- Carries the front part of a hot extruder barrel and lets the fitter line it up with the gearbox after the base is welded.
- Datum: the barrel's axis. The barrel is 130 mm across here and is lowered in from above.
- It is welded upright onto a cross tube, 80 mm wide and 320 mm long between the rails, whose top is 260 mm below the axis.
- The barrel rests on the tips of two M12 x 60 jack screws, 45° to either side of straight down, each with a lock nut.
- Along the axis, a heater ends 50 mm before the saddle's middle and a plug begins 40 mm after it.
- Load: barrel, screw and heaters, about 150 kg, taken wholly here: 1.5 kN.
- The barrel is fixed 1,185 mm away. Heated by 160 K it slides about 2.3 mm over the saddle.
- One per machine, 120 machines a year.

Two jack screws at 45° set the barrel both ways: turned alike they lift it, turned unequally they shift it sideways. The barrel only lies on their tips, so it can slide as it grows.

The saddle is one S235 plate, 25 mm thick. That leaves 6.5 mm of steel on each side of an M12 thread drilled through its edge. A 150 mm round opening keeps the plate 10 mm off the barrel. It is open above, 137 mm wide at the mouth, so the 130 mm barrel drops in.

The two lower edges slant at 45°, square to the screws, so the lock nuts seat flat. The threads between edge and opening are 30 mm long. Below, the plate narrows to a waist, which leaves room for the screw heads and a spanner, then widens to a 280 mm foot.

Each screw carries 1.5 / (2 cos 45°) = 1.1 kN. With friction of 0.2 the sliding barrel bends the foot with about 3 MPa.

CAD program (CadQuery, mm):

```python
"""Barrel saddle. z is measured from the floor: the barrel's axis runs along x at z = 510. x = 0 is the middle of the plate."""

import math
import cadquery as cq


def cos(degrees):
    return math.cos(math.radians(degrees))


def both(half, centre=0):
    return (centre - half, centre + half)


AXIS_Z = 510
FRAME_Z = (110, 250)
SADDLE_T = 25
SADDLE_R = (75, 105)
SADDLE_JACKS = both(45)


def saddle_outline():
    flat = SADDLE_R[1] / cos(SADDLE_JACKS[1])
    neck_z = AXIS_Z - flat + 45
    top = AXIS_Z - 30

    # The neck corner is rounded by 10, the top corner by 5
    lean = math.atan2(neck_z - FRAME_Z[1], 140 - 45)
    reach = 10 / math.tan((lean + math.radians(45)) / 2)
    low_y, low_z = 45 + reach * math.cos(lean), neck_z - reach * math.sin(lean)
    high_y, high_z = 45 + reach * cos(45), neck_z + reach * cos(45)

    body = (
        cq.Workplane("YZ", origin=(-SADDLE_T / 2, 0, 0))
        .moveTo(-140, FRAME_Z[1])
        .lineTo(140, FRAME_Z[1])
        .lineTo(low_y, low_z)
        .tangentArcPoint((high_y, high_z), relative=False)
        .lineTo(100, AXIS_Z - flat + 100)
        .lineTo(100, top - 5)
        .tangentArcPoint((100 - 5, top), relative=False)
        .lineTo(-100 + 5, top)
        .tangentArcPoint((-100, top - 5), relative=False)
        .lineTo(-100, AXIS_Z - flat + 100)
        .lineTo(-high_y, high_z)
        .tangentArcPoint((-low_y, low_z), relative=False)
        .close()
        .extrude(SADDLE_T)
    )
    bore = (
        cq.Workplane("YZ", origin=(-SADDLE_T / 2, 0, AXIS_Z))
        .circle(SADDLE_R[0])
        .extrude(SADDLE_T)
    )
    return body.cut(bore)


part = saddle_outline()
for turn in SADDLE_JACKS:
    angle = math.radians(turn)
    axis = cq.Plane(origin=(0, 0, AXIS_Z), xDir=(1, 0, 0), normal=(0, math.sin(angle), -math.cos(angle)))
    part = part.cut(cq.Workplane(axis).circle(12 / 2).extrude(SADDLE_R[1]))

result = part
```
